- Upper shell of a spin coater: carries the deck and closes the housing.
- Datum: spindle axis, y to the rear, z above the bench.
- Housing below: 280 mm wide, rear face y 130.5. The cover rests at z 182.6 on four tubes at x ±129, y -90 and 112; M5 tie rods rise through them. A foam gasket there pushes up with 0.3 kN.
- Deck: stands on 1 mm spacers, underside at z 219; M4 threads at x ±108, y ±98, screwed from below.
- Drip tray: mouth 210 mm, rim 222 mm. The cover is lowered over it onto its seal.
- Front: a separate nose starts at y -129.4, curves down with 16 mm radius and slopes at 20°. The cover's sides close its ends.
- Two 5 mm sensors pass at x ±9, y -114; M4 earth stud at (100, -72).
- No screws visible outside; solvent splashes.
- 300 a year.

No screw may show, so the cover is pulled down from inside. Its sides fold under into 18 mm flanges that press on the gasket and hold M5 clinch nuts over the four tie rods.

The flanges' inner edges are 244 mm apart, which lets the 222 mm tray rim pass with 11 mm at each side. The rear skirt ends in a plain edge on the gasket, at z 182.6 out to x ±138, and the flanges end 0.4 mm ahead of it. Notched to clear the flanges, its last 16.5 mm at each side would stop 3 mm above the gasket and leave a slot 1.5 mm high over each flange.

It is 1.52 mm steel DC01, laser-cut, bent and powder-coated, as 300 a year pay for no press tool. Reliefs at the rear corners let the bends meet without tearing.

The top's opening is 208 mm against the tray's 210, so a drip from its edge falls 1 mm inside the tray. Ahead of the cross seam the sides continue as cheeks, cut to the nose's inner outline, so that the nose covers their edges. Edges at the rear and the cross seam are broken by 0.3 mm; the cheeks stay square for welding.

Folding and fitting leave the cross seam 0.4 mm open across the top, and a relief of 3 mm at each rear corner. Solvent spilt there would run in over the housing's 220 V parts. So the seam, over its whole width, and the rear corners, from top to bottom, are TIG-welded shut and ground flush before coating; the beads fill the 0.3 mm breaks there.

CAD program (CadQuery, mm):

```python
"""Cover. The skirts' ends and bend reliefs at the rear and the edge at the cross seam are broken; the cheeks stay square for their welds."""

import math
import cadquery as cq


def cos(angle):
    return math.cos(math.radians(angle))


def tan(angle):
    return math.tan(math.radians(angle))


def on_corners(width, depth, x=0, y=0):
    return [(x + i * width / 2, y + j * depth / 2) for j in (-1, 1) for i in (-1, 1)]


FAR = 500
CLEAR = {2: 2.4, 3: 3.4, 4: 4.5, 5: 5.5}
CLINCH_HOLE = {3: 4.2, 4: 5.4, 5: 6.4}
SHEET, BEND_R = 1.52, 1.52
BEND = SHEET + BEND_R
RELIEF_PAST, CORNER_GAP = 0.8, 0.4
BRUSHED = 0.3  # the break on cut edges that a hand meets
WIDTH = 280
REAR_Y = 129
HALF = WIDTH / 2
TUB_TOP, SEAM, COVER_TOP = 181, 1.6, 218
COVER_Z = TUB_TOP + SEAM
FLANGE = 18
SLOPE = 20
FRONT_Y = -154.5
NOSE_R = 16
NOSE_SEAM_Y = -129
BACK_Y = REAR_Y + SHEET
FLANGE_SCREW_X = 129
COVER_SCREWS = [(i * FLANGE_SCREW_X, y) for y in (-90, 112) for i in (-1, 1)]
DECK_SCREWS = on_corners(216, 196)
COVER_OPENING_D = 208
SENSOR_HOLE = 6
SENSORS = [(i * 9, -114) for i in (-1, 1)]
COVER_EARTH = (100, -72)
EARTH_STUD_D = 4


def front_y(z, inside=0):
    """Where the sloped front, or a plane so far inside it, passes height z."""
    return FRONT_Y + (z - TUB_TOP) * tan(SLOPE) + inside / cos(SLOPE)


COVER_MITRE_Y = front_y(COVER_Z) + BEND * tan((90 + SLOPE) / 2)
MITRE = FLANGE - BEND


def mitre(y):
    """In plan, all that lies ahead of the two mitres which start at y."""
    half = [(FAR, -FAR), (FAR, y), (HALF - BEND, y), (HALF - FLANGE - 5, y + MITRE + 5)]
    return [*half, *((-u, v) for u, v in reversed(half))]


def block(corner, length, width, height):
    """A box from its lowest corner."""
    return cq.Workplane("XY", origin=corner).box(length, width, height, centered=False)


def folded_cover():
    lip, flat = HALF - FLANGE, HALF - BEND
    cover = (
        cq.Workplane("XZ", origin=(0, BACK_Y, 0))
        .moveTo(lip, COVER_Z)
        .lineTo(flat, COVER_Z)
        .tangentArcPoint((HALF, COVER_Z + BEND), relative=False)
        .lineTo(HALF, COVER_TOP - BEND)
        .tangentArcPoint((flat, COVER_TOP), relative=False)
        .lineTo(0, COVER_TOP)
        .lineTo(0, COVER_TOP - SHEET)
        .lineTo(flat, COVER_TOP - SHEET)
        .tangentArcPoint((HALF - SHEET, COVER_TOP - BEND), relative=False)
        .lineTo(HALF - SHEET, COVER_Z + BEND)
        .tangentArcPoint((flat, COVER_Z + SHEET), relative=False)
        .lineTo(lip, COVER_Z + SHEET)
        .close()
        .extrude(BACK_Y - COVER_MITRE_Y)
    )
    mitres = (
        cq.Workplane("XY", origin=(0, 0, COVER_Z))
        .polyline(mitre(COVER_MITRE_Y + CORNER_GAP))
        .close()
        .extrude(BEND)
    )
    cover = cover.cut(mitres).cut(block((0, NOSE_SEAM_Y - FAR, COVER_Z + BEND), HALF, FAR, FAR))

    # The cheek under the nose
    low, high = COVER_Z + BEND, COVER_TOP - SHEET
    cheek = (
        cq.Workplane("YZ", origin=(HALF - SHEET, 0, 0))
        .polyline([
            (front_y(low, SHEET) + CORNER_GAP, low),
            (0, low),
            (0, high),
            (front_y(high, SHEET), high),
            (front_y(low + 1, SHEET), low + 1),
        ])
        .close()
        .extrude(SHEET)
        .edges("|X").edges(">Z").edges("<Y")
        .fillet(NOSE_R - SHEET)
        .cut(block((HALF - SHEET, NOSE_SEAM_Y - RELIEF_PAST, COVER_TOP - BEND), SHEET, FAR, BEND))
    )
    cover = cover.union(cheek)

    # The rear skirt, still without the foot that closes it behind the flanges' ends
    # Its corners keep the narrow reliefs of the bends, which are welded shut like the cross seam
    skirt = (
        cq.Workplane("YZ")
        .moveTo(BACK_Y, COVER_Z)
        .lineTo(BACK_Y, COVER_TOP - BEND)
        .tangentArcPoint((BACK_Y - BEND, COVER_TOP), relative=False)
        .lineTo(BACK_Y - FLANGE, COVER_TOP)
        .lineTo(BACK_Y - FLANGE, COVER_TOP - SHEET)
        .lineTo(BACK_Y - BEND, COVER_TOP - SHEET)
        .tangentArcPoint((BACK_Y - SHEET, COVER_TOP - BEND), relative=False)
        .lineTo(BACK_Y - SHEET, COVER_Z)
        .close()
        .extrude(flat)
    )
    skirt_end = block(
        (flat, BACK_Y - SHEET, COVER_Z + BEND),
        BEND_R - CORNER_GAP, SHEET, COVER_TOP - COVER_Z - 2 * BEND - RELIEF_PAST,
    )
    flange_gap = block(
        (lip - CORNER_GAP, BACK_Y - SHEET - CORNER_GAP, COVER_Z),
        FLANGE + CORNER_GAP, SHEET + CORNER_GAP, BEND,
    )
    cover = (
        cover.cut(block((0, BACK_Y - BEND, COVER_TOP - BEND), HALF, BEND, BEND))
        .union(skirt)
        .union(skirt_end)
        .cut(flange_gap)
        .mirror("YZ", union=True)
    )

    openings = (
        cq.Workplane("XY", origin=(0, 0, COVER_TOP))
        .circle(COVER_OPENING_D / 2)
        .pushPoints(DECK_SCREWS).circle(CLEAR[4] / 2)
        .pushPoints(SENSORS).circle(SENSOR_HOLE / 2)
        .pushPoints([COVER_EARTH]).circle(EARTH_STUD_D / 2)
        .extrude(-SHEET)
    )
    clinch_holes = (
        cq.Workplane("XY", origin=(0, 0, COVER_Z))
        .pushPoints(COVER_SCREWS)
        .circle(CLINCH_HOLE[5] / 2)
        .extrude(SHEET)
    )
    return cover.cut(openings).cut(clinch_holes)


cover = folded_cover()
rear_skirt = cover.faces(">Y").faces("<<X[1]").edges("not >Z").vals()
ends = cover.faces(">Y").faces("<X or >X").edges("|Z").vals()
reliefs = cover.edges("%CIRCLE").filter(
    lambda edge: abs(edge.radius() - BEND) < 1e-6 and abs(edge.normal().y) > 0.99 and edge.Center().y > 0
).vals()
seam = cover.faces(">Z").edges("<Y").val()

cover = cover.newObject([*rear_skirt, *ends, *reliefs, seam]).chamfer(BRUSHED)

# The skirt's foot runs on the gasket over its whole width; its edges are broken before it joins the skirt
foot_end = HALF - SHEET - CORNER_GAP
foot = (
    block((-foot_end, BACK_Y - SHEET, COVER_Z), 2 * foot_end, SHEET, 2 * BEND)
    .faces(">Y").edges("not >Z")
    .chamfer(BRUSHED)
)

result = cover.union(foot)
```
